A powder hopper turns at 20 rpm on an axis tilted 35° from upright. This fixed housing holds its bearings and, below them, the outlet tube. Heights run up the axis from the tube's flange.

- Tube: a 53.96 mm spigot enters for 12 mm above the 58 mm flange. It must come out by hand for washing and return in line.
- Bearings: two 61808 (40 x 52 x 7 mm), at 20 to 27 and 48 to 55 mm, with a separate spacer between their outer rings, glued into the housing with retaining compound. The hopper's shoulder rests on the upper one.
- A circlip just under the lower bearing needs 52.6 mm to open.
- Support: a stainless arm, 20 mm thick, meets the housing from below and behind. Its end is cut to suit.

Hopper and powder weigh about 8 kg, centred some 300 mm above the bearings: 80 N x sin 35° x 0.3 m = 14 N m. Food powder is everywhere. 300 a year.

The bearings are only 28 mm apart between centres, so the 14 N m tilting load becomes 14 / 0.028 = 500 N on each. Their seats have to be in line, and that decides the shape.

Both sit in one straight bore of 51.98 mm, without a shoulder, which can be finished in a single pass. The spacer keeps them apart, and its glue holds them against the hopper's push down the axis, 80 N x cos 35° = 66 N. Below, the bore opens to 54 mm for 20 mm. This mouth lets the circlip open and centres the tube's spigot with 0.04 mm of play.

An M6 thread through the 5 mm wall, 6 mm above the lower end, takes a thumb screw that grips the middle of the spigot.

The housing is turned from 304 bar to 64 mm in diameter and 55 mm long, and polished. A milled flat 30 mm from the axis is 22 mm wide and gives the 20 mm arm a seat for welding. Welding would pull the bores out of round, so they keep stock until the arm is on and are finished together afterwards.

The model, in CadQuery:

```python
"""Neck housing. z runs up the axis; the tube's flange meets the housing at z = 72. stock: what is left in its bores until it is welded to the arm."""

import cadquery as cq

BEARINGS = {"61808": (40, 52, 7)}
SLIP_FIT = 0.02  # half the play of the tube's spigot in the mouth
SEATS = {size: round(outside - (0.02 if outside > 30 else 0.01), 2) for size, (_, outside, _) in BEARINGS.items()}  # M7 and N7 bores, which grip their bearings

NECK_MOUTH = 54  # the neck housing under its bearings: DIN 471 wants 52.6 to open the clip
TUBE_SPIGOT = NECK_MOUTH - 2 * SLIP_FIT  # the auger tube pulls out of it for cleaning
NECK_S = (72, 127)
NECK_SEATS = (92, 120)
NECK_D = 64
ARM_T = 20
NECK_FLAT = NECK_D / 2 - 2
stock = 0

s0, s1 = NECK_S
housing = (
    cq.Workplane("XY", origin=(0, 0, s0))
    .circle(NECK_D / 2)
    .extrude(s1 - s0)
    .faces("<Z or >Z")
    .edges()
    .chamfer(1)
)
housing = (
    housing.faces(">Z").workplane().hole(SEATS["61808"] - stock)  # housing seat 61808
    .faces("<Z").workplane().hole(NECK_MOUTH - stock, NECK_SEATS[0] - s0)
)
for mouth in ("<Z", ">Z"):
    housing = housing.faces(mouth).edges(cq.selectors.RadiusNthSelector(0)).chamfer((1 + stock) / 2)

flat = cq.Workplane("XY", origin=(0, NECK_FLAT, s0)).box(
    2 * ARM_T, NECK_D - NECK_FLAT, s1 - s0, centered=(True, False, False)
)
knob_hole = (
    cq.Workplane("YZ", origin=(TUBE_SPIGOT / 2 + 10, 0, 78))
    .circle(3)
    .extrude(-15)
    .rotate((0, 0, 0), (0, 0, 1), 25)
)

result = housing.cut(flat).cut(knob_hole)
```
